A 400 W servo motor drives a robot's elbow by toothed belt. Design the piece that carries it and lets the fitter set the belt's tension.

Datum: the motor's axis, y toward the driven pulley, which lies 155.6 mm up and 14 mm aside. The motor has a 60 mm square flange, 7 mm thick, a 50 mm spigot and four M4 clearance holes on a 70 mm circle at 45°. Its screws come from the motor's side. The body hangs through an opening that spans x ±31.5 and y ±32.5 in a flat casting floor. M4 threads in that floor are at x ±24, y 40 and 58. Below the motor the pocket ends in a round wall of 39.5 mm radius about x 0, y −2.4.

The belt pulls with up to 300 N, 14 mm in front of the flange. Dry, closed space. 1,200 a year.

A flat plate does it: the motor screws to it from behind, and the plate slides on the casting. Four slots, 4.5 mm wide, give 1.5 mm of travel each way along y, nearly in line with the belt. Four M4 screws at about 3 kN each, with 0.15 friction, hold 1.8 kN against the belt's 300 N.

I choose 4.76 mm steel because the motor's M4 screws thread straight into it and get more than one diameter of grip. The belt's offset and the motor's weight bend the plate with about 5 Nm, some 30 MPa across the upper motor screws.

The bore is 50.3 mm for the spigot. The lower corners are rounded to 4.6 mm round their threads. With the plate slid right down they still clear the round wall by 0.5 mm. It is laser cut, tapped in a jig and zinc plated.

CAD program (build123d, mm):

```python
"""A3 motor plate."""

import math
from collections import namedtuple
from functools import cache
from build123d import *

LINK_LONG = 335
Motor = namedtuple("Motor", "watts square spigot pcd screw flange long collar shaft shoulder tip end_screw grams")
MOTOR_400 = Motor(400, 60, 50, 70, 4, 7, 118, 14, 10, 7, 19, 4, 1800)
MOTOR_100 = Motor(100, 40, 30, 46, 3, 5, 85, 10, 8, 5.5, 14.2, 3, 650)
END_WASHERS = {"Small pulley washer": 1.2, "Large pulley washer": 2, "Small hub washer": 0.91, "Large hub washer": 1.52}
TRACK, TRACKS = 0.46, {"A1": (207, 218), "A2": (157, 167), "A3": (120, 129)}  # the hard rings on which the face seals run: thickness, pilot and outside
LIMITERS = {3: (5, 2), 4: (6.4, 2.4)}
PITCH = {2: 0.4, 3: 0.5, 4: 0.7, 5: 0.8, 6: 1.0, 8: 1.25, 10: 1.5, 12: 1.0}  # M12 is the fine thread of sockets and unions
CLEAR = {2: 2.4, 3: 3.4, 4: 4.5, 5: 5.5, 6: 6.6, 8: 9, 10: 11}
SUNK_HEAD = 2.24  # ISO 10642, in diameters
STOCK = 2
LEAD_IN = 0.5
FOAM = 1.5
THIN_PLATE = 3.04
THICK_PLATE = 4.76
FLOOR_PLATE_D = 188
FLOOR_PLATE_PCD = 175
FLOOR_GASKET = (160, 169)
LOOP_R = 87
BOX_LOW = 12
BOX_TOP = 203
BOX_WAIST = 86
BOX_RIM = 4.2
BOX_HALF, BOX_EDGE_HALF = 75, 64  # widths of the box
BOX_SCREWS = [(s * u, v) for s in (1, -1) for u, v in ((52, 24), (63, 100), (52, 191))]
MOTOR_SOCKET_AT, MOTOR_SOCKET_SCREWS = 138, (16, 41.5)  # Han 10B housing
SOCKETS = {"data": (0, 38), "probe": (-23, 38), "user": (23, 38)}
AIR_INLETS, EARTH_STUD = [(-38, 124), (-38, 152)], (38, 126)
BOARD_AT = 80
BOARD_SCREWS = (46, 29)
MEMORY_AT = (36, 162)
MEMORY_SCREWS = 14
TINE_TOP_R = 65
TINE_RIM = 13
TINE_END = (-14, 177, 52.5)
LINK_COVER_SCREWS = [(3, 394), (58.5, 335), (-58.5, 342), (48.5, 267), (-59.5, 274), (37.5, 202), (-60, 209), (-17, 130.5)]
A3_KEEPER_D = 48
A3_KEEPER_PCD = 38
A3_KEEPER = 1.9
A3_PLATE_SCREWS = [(24, 58), (-24, 58), (24, 40), (-24, 40)]  # from the motor's axis
ELBOW_COVER_SCREWS = [(34, 49.5), (-34, 49.5), (34, -39), (-34, -39)]
A4_KEEPER_D = 56
SMALL_PLATE_EARS = 26
WRIST_NOSE_R = 47
WRIST_RIM = 10.5
WRIST_COVER_BACK = {1: (-116, -141), -1: (-153, -182)}  # left and right: centre of the corners, and end
WRIST_COVER_SCREWS = {1: [(38.5, 0), (-41, 39.5), (-124, 39), (-41, -39.5), (-124, -39)],
                      -1: [(38.5, 0), (-28, 39), (-94, 40.5), (-158, 41), (-28, -39), (-94, -40.5), (-158, -41)]}
AIR_AT = (-171, 0)
AIR_PLATE = (42, 41)
AIR_THICK = 7.94
AIR_SCREWS, AIR_PORTS = (5, 14), [(-180.5, 4.8), (-171, 4.8), (-171, -4.8), (-180.5, -4.8)]
AXES = {"x": lambda u, v, w: Vector(w, u, v), "y": lambda u, v, w: Vector(u, w, v), "z": lambda u, v, w: Vector(u, v, w)}


def polar(r, degrees, centre=(0, 0)):
    return centre[0] + r * math.cos(math.radians(degrees)), centre[1] + r * math.sin(math.radians(degrees))


def circle_of(count, d, start=0, centre=(0, 0)):
    return [polar(d / 2, start + 360 * k / count, centre) for k in range(count)]


def corners(u, v, centre=(0, 0)):
    return [(centre[0] + a * u, centre[1] + b * v) for a, b in ((1, 1), (-1, 1), (-1, -1), (1, -1))]


def rounded(u0, u1, v0, v1, r):
    return [(u1 - r, v1 - r, r), (u0 + r, v1 - r, r), (u0 + r, v0 + r, r), (u1 - r, v0 + r, r)]


def grown(circles, by):
    return [(u, v, r + by) for u, v, r in circles]


def bearings_on(circles):
    """For each circle of an outline: the bearing at which its arc starts, and the arc's sweep."""
    normal = [math.degrees(math.atan2(b[1] - a[1], b[0] - a[0]) - math.acos((a[2] - b[2]) / math.dist(a[:2], b[:2])))
              for a, b in zip(circles, circles[1:] + circles[:1])]
    return [(c, start, (end - start) % 360 if c[2] > 0 else -((start - end) % 360)) for c, start, end in zip(circles, normal[-1:] + normal, normal)]


def arcs(circles):
    """Start, middle and end of the arc that an outline takes from each of its circles, anticlockwise."""
    turns = min(bearings_on(circles), bearings_on(circles[::-1]), key=lambda t: round(sum(abs(sweep) for _, _, sweep in t)))
    return [[polar(r, start + sweep * f, (u, v)) for f in (0, 0.5, 1)] for (u, v, r), start, sweep in turns]


def outline(circles, axis, at):
    if len(circles) == 1:
        u, v, r = circles[0]
        return Wire.make_circle(r, Plane(AXES[axis](u, v, at), AXES[axis](-1, 0, 0), AXES[axis](0, 0, 1)))
    turns = [[AXES[axis](*p, at) for p in arc] for arc in arcs(circles)]
    return Wire([e for a, b in zip(turns, turns[1:] + turns[:1]) for e in (Edge.make_three_point_arc(*a), Edge.make_line(a[2], b[0]))])


def prism(circles, axis, start, end):
    return Solid.extrude(Face(outline(circles, axis, start)), AXES[axis](0, 0, end - start))


def spun(profile, axis="z", centre=(0, 0)):
    """A section of (radius, place) points turned about an axis; a pair of points in a list is an arc through the first to the second."""
    at = lambda p: AXES[axis](centre[0] - p[0], centre[1], p[1])
    ends = [p[1] if isinstance(p, list) else p for p in profile]
    edges = [Edge.make_three_point_arc(at(a), at(b[0]), at(b[1])) if isinstance(b, list) else Edge.make_line(at(a), at(b))
             for a, b in zip(ends, profile[1:] + profile[:1])]
    return Solid.revolve(Face(Wire(edges)), 360, Axis(AXES[axis](*centre, 0), AXES[axis](0, 0, 1)))


def rod(d, axis, start, end, centre=(0, 0), end_d=None):
    return spun([(0, start), (d / 2, start), ((end_d or d) / 2, end), (0, end)], axis, centre)


def on(way, place, point=(0, 0), turn=0):
    """A frame whose z points along way ("+y"), at that place along it; turn is the bearing of its x."""
    axis, sign = AXES[way[1]], int(way[0] + "1")
    return Location(Plane(axis(*point, place), axis(*polar(1, turn), 0), axis(0, 0, sign)))


Flat = namedtuple("Flat", "way circles top floor")
Under = namedtuple("Under", "way d face depth centre bore", defaults=((0, 0), 0))  # a face that looks away from the tool, which may come through a bore
Deep = namedtuple("Deep", "way circles top floor")  # a flat far inside, for a cutter on a long arbor, which comes down in the first circle
Holes = namedtuple("Holes", "way kind d top depth points")  # kind: drill, spot (flat floor), notch (a cone of 90 degrees), sink (for a countersunk screw), tap or ream
Vee = namedtuple("Vee", "way top floor start end")  # a straight groove of 90 degrees, which bevels a step
Slant = namedtuple("Slant", "frame kind d depth")  # a hole along -z of a frame


def drilled_depth(kind, d, depth):
    return depth + {"tap": 2 * PITCH.get(d, 1), "ream": 1}.get(kind, 0)


def pilot(kind, d):
    return {"tap": round(d - PITCH.get(d, 1) + 0.01, 1), "ream": round(d - (0.2 if d <= 13 else 0.5), 1), "sink": CLEAR.get(d)}.get(kind, d)


def point_slope(kind):
    return math.tan(math.radians({"spot": 0, "notch": 45}.get(kind, 20)))


@cache
def hole(kind, d, depth):
    r, low = pilot(kind, d) / 2, -drilled_depth(kind, d, depth)
    floor = [(r, low), (0, low - r * point_slope(kind))]
    if kind == "sink":
        head = SUNK_HEAD * d / 2
        return spun([(0, 1), (head, 1), (head, 0), (r, r - head)] + floor)
    return spun([(0, STOCK + 1), (d / 2, STOCK + 1)] + [(d / 2, -depth), (r, -depth)] * (r < d / 2) + floor)


def removed(cut):
    """The solids that a machined feature takes away."""
    if isinstance(cut, Slant):
        return [cut.frame * hole(cut.kind, cut.d, cut.depth)]
    axis, sign = cut.way[1], int(cut.way[0] + "1")
    if isinstance(cut, (Flat, Deep)):
        return [prism(cut.circles, axis, cut.floor, cut.top)]
    if isinstance(cut, Vee):
        start, end, up = AXES[axis](*cut.start, cut.floor), AXES[axis](*cut.end, cut.floor), AXES[axis](0, 0, cut.top - cut.floor)
        aside = (end - start).normalized().cross(up)
        return [Solid.extrude(Face(Wire.make_polygon([start, start + up + aside, start + up - aside])), end - start)]
    if isinstance(cut, Under):
        return [rod(cut.d, axis, cut.face, cut.face - sign * cut.depth, cut.centre)]
    if isinstance(cut, Holes):
        return [on(cut.way, cut.top, p) * hole(cut.kind, cut.d, cut.depth) for p in cut.points]
    r, inner = cut.d / 2, cut.island / 2
    lead_in = lambda r, way: [(r, cut.mouth - sign * LEAD_IN), (r + way * (LEAD_IN + 0.05), cut.mouth + sign * 0.05), (r, cut.mouth + sign * 0.05)]
    wall = lead_in(r, 1) if cut.mouth is not None and not inner else []
    island = lead_in(inner, -1)[::-1] if cut.mouth is not None and inner else []
    return [spun([(inner, cut.top), *island, (inner, cut.floor), (r, cut.floor), *wall, (r, cut.top)], axis, cut.centre)]


def motor_holes(motor, centre=(0, 0)):
    return circle_of(4, motor.pcd, 45, centre)


def box_section(inset=0.0):
    """The six-sided section of the connection box."""
    r = 14
    side = [(BOX_EDGE_HALF - r, BOX_LOW + r, r), (BOX_HALF - 30, BOX_WAIST, 30), (BOX_EDGE_HALF - r, BOX_TOP - r, r)]
    return grown(side + [(-u, v, r) for u, v, r in side[::-1]], -inset)


HARNESS_HOLE, HARNESS_HOLE_D = (0, -LOOP_R - 1), 25
ELBOW_AXIS = (0, LINK_LONG)


def tine_outline(more=0.0, drop=0.0):
    x, z, r = TINE_END
    return [(*ELBOW_AXIS, TINE_TOP_R + more), (x, z - drop, r + more)]


def wrist_cover_outline(side, inset=0.0):
    corner, end = WRIST_COVER_BACK[side]
    high = 46.4 if side > 0 else 47.2
    return grown([(0, 0, WRIST_NOSE_R - 3.3), (corner, high - 22, 22), (end + 46, 0, 46), (corner, 22 - high, 22)], -inset)


def belt_chamber(side, inset=0.0):
    """Its rim is thinner behind the motor, where no screw stands."""
    return [(u, v, r + 2 * (k == 2)) for k, (u, v, r) in enumerate(wrist_cover_outline(side, WRIST_RIM + inset))]


BOSS_GASKET = 9.5
Plate = namedtuple("Plate", "outline thick holes windows cuts", defaults=((), (), ()))


def holes_at(points, d):
    return [(u, v, d) for u, v in points]


def slot(u, v, d, du=0.0, dv=0.0):
    return [(u + du, v + dv, d / 2), (u - du, v - dv, d / 2)]


def motor_plate(motor, outer, thick, slots):
    return Plate(outer, thick, [(0, 0, motor.spigot + 0.3)], slots, [Holes("+z", "tap", motor.screw, thick, thick + 2 * PITCH[motor.screw] + 0.2, motor_holes(motor))])


def cover_gasket(outer, window, screws, size):
    """It goes all round the sleeve of each screw."""
    return Plate(outer, FOAM, holes_at(screws, LIMITERS[size][0] + 0.2), [window])


def wrist_gasket(side):
    return cover_gasket(wrist_cover_outline(side, 0.1), belt_chamber(side, 1.6), WRIST_COVER_SCREWS[side], 3)


MEMORY_POSTS = [(MEMORY_AT[0], MEMORY_AT[1] + s * MEMORY_SCREWS) for s in (1, -1)]
BOARD_POINTS = corners(*BOARD_SCREWS, (0, BOARD_AT))
SOCKET_POINTS = corners(*MOTOR_SOCKET_SCREWS, (0, MOTOR_SOCKET_AT))
PLATES = {
    "Floor plate": Plate([(0, 0, FLOOR_PLATE_D / 2)], THICK_PLATE, holes_at(circle_of(6, FLOOR_PLATE_PCD, 30), CLEAR[4])),
    "Connector plate": Plate(box_section(2.2), THICK_PLATE, holes_at(BOX_SCREWS, CLEAR[5]), [rounded(-17.5, 17.5, MOTOR_SOCKET_AT - 33, MOTOR_SOCKET_AT + 33, 3)],
                             [Holes("+z", "tap", d, THICK_PLATE, THICK_PLATE + 2 * PITCH[d] + 0.2, points) for d, points in (
                                 (3, BOARD_POINTS + MEMORY_POSTS), (4, SOCKET_POINTS), (5, [EARTH_STUD]), (12, [*SOCKETS.values(), *AIR_INLETS]))]),
    "A3 motor plate": motor_plate(MOTOR_400, [(u, v + 1, 7) for u, v in A3_PLATE_SCREWS[:2]] + [(*p, 4.6) for p in motor_holes(MOTOR_400)[2:]], THICK_PLATE,
                                  [slot(u, v, CLEAR[4], dv=1.5) for u, v in A3_PLATE_SCREWS]),
    "Small motor plate": motor_plate(MOTOR_100, [(SMALL_PLATE_EARS, 0, 5.6), (16, 16.2, 4.4), (-16, 16.2, 4.4), (-SMALL_PLATE_EARS, 0, 5.6), (-16, -16.2, 4.4), (16, -16.2, 4.4)], THIN_PLATE,
                                  [slot(s * SMALL_PLATE_EARS, 0, CLEAR[3], dv=1) for s in (1, -1)]),
    "Air plate": Plate(rounded(-AIR_PLATE[0] / 2, AIR_PLATE[0] / 2, -AIR_PLATE[1] / 2, AIR_PLATE[1] / 2, 3), AIR_THICK, [], [],
                       [Holes("+z", "drill", CLEAR[3], AIR_THICK, AIR_THICK + 1, corners(*AIR_SCREWS)),
                        Holes("+z", "tap", 5, AIR_THICK, AIR_THICK + 2, [(u - AIR_AT[0], v) for u, v in AIR_PORTS])]),
    "Small hub washer": Plate([(0, 0, 6)], END_WASHERS["Small hub washer"], [(0, 0, CLEAR[3])]),
    "Large hub washer": Plate([(0, 0, 11)], END_WASHERS["Large hub washer"], [(0, 0, CLEAR[5])]),
    **{f"{axis} track ring": Plate([(0, 0, outer / 2)], TRACK, [(0, 0, pilot_d + 0.2)]) for axis, (pilot_d, outer) in TRACKS.items()},
    "Boss gasket": Plate([(0, 0, BOSS_GASKET / 2 - 0.1)], FOAM, [(0, 0, 5.2)]),
    "A3 bearing keeper": Plate([(0, 0, A3_KEEPER_D / 2)], A3_KEEPER, [(0, 0, 23.6)], [], [Holes("+z", "sink", 3, A3_KEEPER, A3_KEEPER + 0.5, circle_of(4, A3_KEEPER_PCD, 45))]),
    "A4 bearing keeper": Plate([(0, 0, A4_KEEPER_D / 2)], 0.91, [(0, 0, 33.6)]),
    "Floor gasket": Plate([(0, 0, FLOOR_GASKET[1] / 2 - 0.2)], FOAM, [(0, 0, FLOOR_GASKET[0])]),
    "Box gasket": Plate(box_section(BOX_RIM + 0.2), FOAM, holes_at(BOX_SCREWS, 5.4), [[(29, 34, 11), (45, 52, 10), (45, 112, 10), (34, 180, 11), (-34, 180, 11), (-45, 112, 10), (-45, 52, 10), (-29, 34, 11)]]),
    "Column gasket": Plate([(-88, -56, 5), (0, 0, 109.2), (88, -56, 5)], FOAM, [(*HARNESS_HOLE, HARNESS_HOLE_D + 1)]),
    "Link gasket": cover_gasket(tine_outline(-0.1), tine_outline(-TINE_RIM - 1), LINK_COVER_SCREWS, 4),
    "Elbow gasket": cover_gasket([(33, 50.5, 6), (0, -4.4, 69.6), (-33, 50.5, 6), (-33, -41, 6), (0, 68.6, 119.5), (33, -41, 6)], rounded(-31, 31, -41, 56, 24), ELBOW_COVER_SCREWS, 3),
    "Left wrist gasket": wrist_gasket(1),
    "Right wrist gasket": wrist_gasket(-1),
}
plate = PLATES["A3 motor plate"]

with BuildPart() as piece:
    extrude(Face(outline(plate.outline, "z", 0)), plate.thick, dir=(0, 0, 1))
    for window in plate.windows:
        extrude(Face(outline(window, "z", 0)), plate.thick, dir=(0, 0, 1), mode=Mode.SUBTRACT)
    for u, v, d in plate.holes:
        with Locations((u, v, plate.thick / 2)):
            Cylinder(d / 2, plate.thick, mode=Mode.SUBTRACT)
    for cut in plate.cuts:
        add(removed(cut), mode=Mode.SUBTRACT)

result = piece.part
```
